Design the moving surface at the rear of an unmanned aircraft's tail panel. It turns 25° each way on a 3 mm steel rod that is pushed in from one end.

Take the middle of the panel's opening as datum. The opening is 370 mm long, with a round cove of 7.9 mm radius about the rod. At the hinge the panel's skins are 13.8 mm apart, and its trailing edge lies 53 mm behind the rod. The section is symmetrical.

A 3 mm thick control horn sits on the rod, from the datum towards the end where the rod enters, and reaches 14 mm aft. A 6 mm wide hinge lug of the panel has its middle 12 mm from the datum on the other side, and reaches 4 mm aft of the rod.

Air load is 11 N, or 0.29 N m about the rod. The servo can stall at 2.4 N m. The left panel mirrors the right, and one shape should serve both. We need 80 a year, for outdoor use.

Eighty a year of a thin hollow wedge does not pay for a mould, so it is sintered in PA12 and painted. The length is 368 mm, which leaves 1 mm at each end. The nose is a 6.9 mm radius about the rod, so the 1 mm gap to the cove stays the same at every angle.

The walls are 0.9 mm and the last fifth of the chord is solid, ending in a 1.1 mm edge. The ends are solid for 4 mm. A 25 mm solid block in the middle holds the horn's slot, 3.24 mm wide and reaching 15 mm behind the rod, so servo torque enters through thick material. The lug's notch, 6.6 mm wide, is cut in the same block.

The rod's bore is 3.3 mm, as a sintered hole needs play. A 4.5 mm hole through the ends and the block lets the powder out of both hollows. The section has no camber, so the same piece turned over fits the other side.

The part in CadQuery (millimetres):

```python
"""Ruddervator, as it lies in the right panel.

x runs along the rod's axis from the surface's end where the rod enters, y aft, z up; the middle of the panel's opening is at x = 184.
"""

import math
import cadquery as cq

BOND = 0.1  # glue line
TAIL_CHORD = 190
TAIL_THICK = 0.12
TAIL_HINGE_AT = 0.72
HORN_T = 3.04
HINGE_BORE = 3.3
FLAP_WALL = 0.9
HINGE_LUG = 12
RUDDER_LENGTH = 368


def block(x0, x1, y0, y1, z0, z1):
    return cq.Workplane("XY").box(x1 - x0, y1 - y0, z1 - z0, centered=False).translate((x0, y0, z0))


def half_depth(u, chord, thick):
    # The trailing edge keeps 1.1
    return 5 * thick * chord * (0.2969 * math.sqrt(u) - 0.126 * u - 0.3516 * u ** 2 + 0.2843 * u ** 3 - 0.1036 * u ** 4) + 0.55 * u


radius = half_depth(TAIL_HINGE_AT, TAIL_CHORD, TAIL_THICK)
tail = (1 - TAIL_HINGE_AT) * TAIL_CHORD
length = RUDDER_LENGTH

middle = length / 2


def body(wall, reach, x0, x1):
    nose, edge = radius - wall, radius + (0.55 - radius) * reach - wall
    return (
        cq.Workplane("YZ", origin=(x0, 0, 0))
        .moveTo(0, nose)
        .threePointArc((-nose, 0), (0, -nose))
        .lineTo(tail * reach, -edge)
        .lineTo(tail * reach, edge)
        .close()
        .extrude(x1 - x0)
    )


surface = body(0, 1, 0, length)
for x0, x1 in ((4, middle - 6), (middle + 19, length - 4)):
    surface = surface.cut(body(FLAP_WALL, 0.8, x0, x1))

bores = cq.Workplane("YZ", origin=(-1, 0, 0))
surface = (
    surface
    .cut(bores.circle(HINGE_BORE / 2).extrude(length + 2))
    .cut(bores.center(20, 0).circle(4.5 / 2).extrude(length + 2))  # lets the powder out
    .cut(block(middle - HORN_T - BOND, middle + BOND, -20, 15, -20, 20))
    .cut(block(middle + HINGE_LUG - 3.3, middle + HINGE_LUG + 3.3, -20, 5, -20, 20))
)

result = surface
```
